Cooling air passes through openings in the sheet-metal side covers of an engine-driven mower. Design the grille for the rear opening, to sit behind the 1 mm cover sheet.

- Opening corners in mm: (0, 58), (48, 0), (158, 0) and (174, 58).
- Along the slanted edge from (48, 0) to (0, 58), the next opening is 15 mm away and has a grille of its own. Use no more than 7 mm of that strip.
- The cover has one such opening on each side of the machine, mirrored. One part should fit both.
- Keep out leaves and twigs, and let through as much air as is sensible.
- Heat, rain and a pressure hose. Loads are no more than a pressing thumb.

Quantity: 400 a year.

A flat perforated plate does this job: 1 mm DC01, laser cut, then painted all over against rust before it is glued in. It follows the opening and laps 6 mm behind the cover all round. That leaves a little over 3 mm to the neighbouring grille and gives a continuous band for adhesive, so no screws show.

The holes are 6 mm at a staggered 9 mm pitch, which opens 40% of the perforated field and leaves 3 mm of metal between holes. Only whole holes inside the opening are cut. None is half hidden by the cover, and the band stays solid.

Both faces have the same broken edges. Turned over, the grille fits the mirrored opening on the other side, so there is one part to stock.

The model, in FreeCAD:

```python
"""Rear vent. The brief's (0, 0) lies at (178, 14) here."""

import math
import FreeCAD as App
import Part
from FreeCAD import Vector

EDGE_BREAK = 0.3  # brushes break the cut edges of large sheets; small pieces are tumbled instead
OUTLINE = [(226, 14), (336, 14), (352, 72), (178, 72)]  # along and across the cover
VENT_T, VENT_LAP, VENT_HOLE, VENT_PITCH = 1, 6, 6, 9


def beside(start, end, gap):
    """The line that runs gap to the right of start to end."""
    step = Vector(end[1] - start[1], start[0] - end[0], 0).normalize() * gap
    return (start[0] + step.x, start[1] + step.y), (end[0] + step.x, end[1] + step.y)


def crossing(first, second):
    a, b, c, d = (Vector(*p, 0) for p in (*first, *second))
    point = a + (b - a) * ((c - a).cross(d - c).z / (b - a).cross(d - c).z)
    return point.x, point.y


def shifted(points, gap):
    """The polyline that runs gap to the right of points."""
    lines = [beside(a, b, gap) for a, b in zip(points, points[1:])]
    return [lines[0][0], *(crossing(a, b) for a, b in zip(lines, lines[1:])), lines[-1][1]]


def grown(outline, gap):
    """An anticlockwise outline, larger by gap all round."""
    return shifted([outline[-1], *outline, outline[0]], gap)[1:-1]


def field(outline, pitch):
    """The middles of the holes that fill a convex anticlockwise outline."""
    rise = pitch * math.sqrt(3) / 2
    edges = list(zip(outline, outline[1:] + outline[:1]))
    (x0, x1), (y0, y1) = ((min(v), max(v)) for v in zip(*outline))
    grid = [
        Vector(x0 + (i + j % 2 / 2) * pitch, y0 + j * rise, 0)
        for j in range(int((y1 - y0) / rise) + 1)
        for i in range(int((x1 - x0) / pitch) + 1)
    ]
    return [
        p for p in grid
        if all((Vector(*b, 0) - Vector(*a, 0)).cross(p - Vector(*a, 0)).z > -1e-6 for a, b in edges)
    ]


def rounded(points, radius, thickness):
    """A polygonal sheet with round corners."""
    corners = [Vector(*p, 0) for p in points]
    sheet = Part.Face(Part.makePolygon(corners + corners[:1])).extrude(Vector(0, 0, thickness))
    upright = [e for e in sheet.Edges if abs(e.CenterOfMass.z - thickness / 2) < thickness / 4]
    return sheet.makeFillet(radius, upright)


def break_edges(sheet, thickness, edge):
    """Chamfers the edges round both faces of a flat sheet."""
    rims = [e for e in sheet.Edges if abs(e.CenterOfMass.z - thickness / 2) > thickness / 4]
    return sheet.makeChamfer(edge, rims)


def opening(diameter, thickness, edge):
    """A round hole through a sheet, broken at both mouths."""
    wall, mouth = diameter / 2, diameter / 2 + edge
    lower = Part.makeCone(mouth, wall, edge)
    middle = Part.makeCylinder(wall, thickness - 2 * edge, Vector(0, 0, edge))
    upper = Part.makeCone(wall, mouth, edge, Vector(0, 0, thickness - edge))
    return lower.multiFuse([middle, upper])


sheet = break_edges(rounded(grown(OUTLINE, VENT_LAP), 3, VENT_T), VENT_T, EDGE_BREAK)
hole = opening(VENT_HOLE, VENT_T, EDGE_BREAK)
middles = field(grown(OUTLINE, -VENT_HOLE / 2), VENT_PITCH)

result = sheet.cut([hole.translated(p) for p in middles])
Part.show(result)
```
